A cassette's take-up reel must be pulled with a steady 30 to 65 g cm while its drive runs several times too fast, so a friction lining has to slip all the time the tape plays. The lining sits in a plastic cup of 16.6 mm inside diameter, is fixed to the cup's floor, and rubs on a hub flange 15 mm across; the hub's 4 mm sleeve passes through the middle. A spring presses cup and hub together with 1.7 N and follows the lining as it wears. It stands between the cup and a wheel that turns with the hub, so it slips too, at a radius of 2.6 mm, and the drive presses the cup sideways on the sleeve with about 2 N. Drag elsewhere takes 3 g cm, and 400,000 linings are needed a year.

Felt slips smoothly on plastic and doesn't grab when it starts, which would jerk the tape. The ring is 15 mm outside, so the flange backs all of it, and stays 0.8 mm off the cup's wall. The 6 mm hole leaves 1 mm round the sleeve, so a ring stuck slightly off centre still runs free.

These diameters give a mean friction radius of 5.6 mm. With friction of 0.35 to 0.5, the torque is 1.7 x 5.6 x 0.35 to 0.5 = 3.3 to 4.8 N mm, or 34 to 49 g cm. The spring's end and the cup's bore rub as well, and pull the reel the same way. With friction of 0.15 to 0.3 they add (1.7 x 2.6 + 2 x 2) x 0.15 to 0.3 = 1.3 to 2.5 N mm, or 13 to 26 g cm. Less the drag, 44 to 72 g cm reaches the reel. That can pass the upper limit of 65 g cm, so the real friction must be measured on the whole clutch, and a weaker spring fitted if the torque is too high.

It is 1.2 mm thick, self-adhesive, and cut from sheet with a steel-rule die.

The model, in OpenSCAD:

```openscad
// Felt.

$fn = 96;

FELT_T = 1.2;
FELT_R = 7.5;
HOLE_R = 3;

eps = 0.01;

difference() {
    cylinder(r = FELT_R, h = FELT_T);
    translate([0, 0, -eps])
        cylinder(r = HOLE_R, h = FELT_T + 2 * eps);
}
```
